- Fixes a round underwater lamp to a flat plastic plate, and lets it be turned about its own axis or taken out with a key.
- Lamp: anodised aluminium, about 0.15 kg. It is gripped on a plain neck 28 mm across and 16 mm long; ahead of the neck the lamp widens to 37 mm.
- Plate: its face lies 24 mm from the lamp's axis, which is the datum. Two M4 threads stand in it, 21 mm either side of the axis, on a line square to it at the middle of the neck.
- The plate's edge, or a neighbouring wall, can be as near as 30 mm to the side of the axis.
- Loads: the lamp's weight, a pull on its cable, knocks on deck.
- Salt water, −5 to 40 °C.
- 120 a year.

One piece can both stand the lamp off the plate and grip it: a block with a 28 mm bore, slit on one side. Acetal suits it. It springs enough to close on the neck, takes up little water and doesn't wear through the lamp's anodising. At this volume it is milled from plate, with bore, outline and slit in one setting.

The block is 15 mm thick, which leaves 0.5 mm at each end of the neck. Its foot is 52 mm wide and stands on the plate 24 mm below the axis. Two 4.5 mm holes run the full 36 mm from the ears to the foot.

The 3 mm slit lies on one side only, and one of the screws crosses it. That screw closes the bore on the lamp and holds the foot down as well. The other passes through solid material and fixes the block. Over the lamp, a band 4 mm thick bends as the slit closes. Slackening the one screw frees the lamp to turn.

CAD program (build123d, mm):

```python
"""Lamp clamp."""

from build123d import *

CLEAR = {2: 2.4, 2.5: 2.9, 3: 3.4, 4: 4.5, 5: 5.5}  # clearance holes by thread
LAMP_D = 37
LAMP_WAIST_D = 28
LAMP_STAND, LAMP_CLAMP_T, LAMP_BOLT, LAMP_EAR, LAMP_BAND, LAMP_SLIT = 24, 15, 21, 12, 4, 3
SIDES = (1, -1)


def outline(corners):
    """A face through (u, v, corner radius)."""
    with BuildSketch() as sketch:
        Polygon(*[c[:2] for c in corners], align=None)
        for u, v, radius in corners:
            if radius:
                fillet(sketch.vertices().sort_by_distance((u, v, 0))[0], radius)
    return sketch.sketch


def both_ends(half):
    return [*half, *[(-u, v, r) for u, v, r in reversed(half)]]


def frame(origin, z_dir, x_dir=None):
    return Plane(origin, x_dir=x_dir, z_dir=z_dir).location


LAMP_CLAMP_HALF = LAMP_BOLT + 5


def lamp_clamp_sketch():
    with BuildSketch() as sketch:
        add(outline(both_ends([(LAMP_CLAMP_HALF, -LAMP_STAND, 0), (LAMP_CLAMP_HALF, LAMP_EAR, 1)])))
        Circle(LAMP_WAIST_D / 2 + LAMP_BAND)
        fillet(sketch.vertices().filter_by_position(Axis.Y, LAMP_EAR - 0.1, LAMP_EAR + 0.1).sort_by(Axis.X)[1:3], 4.5)
        Circle(LAMP_WAIST_D / 2, mode=Mode.SUBTRACT)
    return sketch.sketch


with BuildPart() as clamp:
    extrude(lamp_clamp_sketch(), LAMP_CLAMP_T / 2, both=True)
    Box(LAMP_D, LAMP_SLIT, LAMP_CLAMP_T, align=(Align.MIN, Align.CENTER, Align.CENTER), mode=Mode.SUBTRACT)
    with Locations(*[frame((s * LAMP_BOLT, LAMP_EAR, 0), (0, 1, 0)) for s in SIDES]):
        Hole(CLEAR[4] / 2)

result = clamp.part
```
